Wanted: the distance piece between two bearings on a jib's upright spindle. It turns with the spindle, and also serves as the rubbing surface for a friction drag.

Heights are from the top face of the lower bearing's inner ring, which is 75 inside and 102 outside. The part ends 259.7 mm higher, under a shim ring of 80.2 × 100. The spindle inside it widens from 75 to 79.98 between heights 2 and 7, and stays so. A locknut below clamps the whole stack.

At height 248.5 two phenolic plugs, 10 mm across, press from opposite sides with up to 600 N each; their faces stand 44 mm from the axis. The sleeve passes through a 102 bore there, and between four rods that come within 81 mm of the axis. The space is enclosed and dry. Annual need: 40.

Tube of 88.9 × 6.3 is the nearest stock to what the shim, plugs and spindle ask. It is S235, as it carries only the nut's clamp and two opposed forces of 600 N.

The stock bore of 76.3 wouldn't pass the spindle, so it is bored to 80.3, which slides over 79.98 with 0.3 mm of play. The wall left is 4.3 mm, and 3.85 mm where the top is turned for the plugs. Less the chamfers, it bears on the lower ring with a face 3.3 mm wide, and on the shim with one of 2.85 mm.

Raw tube is neither round nor smooth enough for a steady drag. The top 30 mm are therefore turned to 88, which puts the surface at the plugs' 44 mm. The track starts at height 229.7, so a plug centred at 248.5 runs wholly on it. A short taper leads from the tube's own skin to the track. The ends are faced to 259.7 and get 0.5 chamfers.

The model, in OpenSCAD:

```openscad
// Sleeve.

$fn = 192;

UCF216_WIDTH = 82.6;
UCF216_HIGH = 83.3;
SHIM_T = 2;
FOOT_B = 37;
NUT_H = 13;
TAB_T = 1.5;
HEAD_T = 25;
ROD_L = 244;
RING_H = 33;
RING_LIP = 4;
SLEEVE_D = 88.9;
// bored; the drag plugs rub on the turned track
SLEEVE_BORE = 80.3;
TRACK_D = 88;
TRACK_L = 30;
SPINDLE_TAIL = 2.5;
Z_SPINDLE = 8;
Z_FOOT = Z_SPINDLE + SPINDLE_TAIL + NUT_H + TAB_T;  // underside of the foot bearing
Z_RING = Z_FOOT - RING_LIP;
Z_HEAD = Z_RING + RING_H + ROD_L + HEAD_T;  // top of the head plate
SLEEVE_L = Z_HEAD + UCF216_HIGH - UCF216_WIDTH - SHIM_T - Z_FOOT - FOOT_B;

outer = SLEEVE_D / 2;
track = TRACK_D / 2;
bore = SLEEVE_BORE / 2;
step = SLEEVE_L - TRACK_L;
chamfer = 0.5;

// The section of the sleeve from its (radius, z) corners.
module half_section() {
    polygon([
        [bore + chamfer, 0],
        [outer - chamfer, 0],
        [outer, chamfer],
        [outer, step - 1],
        [track, step],
        [track, SLEEVE_L - chamfer],
        [track - chamfer, SLEEVE_L],
        [bore + chamfer, SLEEVE_L],
        [bore, SLEEVE_L - chamfer],
        [bore, chamfer]
    ]);
}

rotate_extrude() half_section();
```
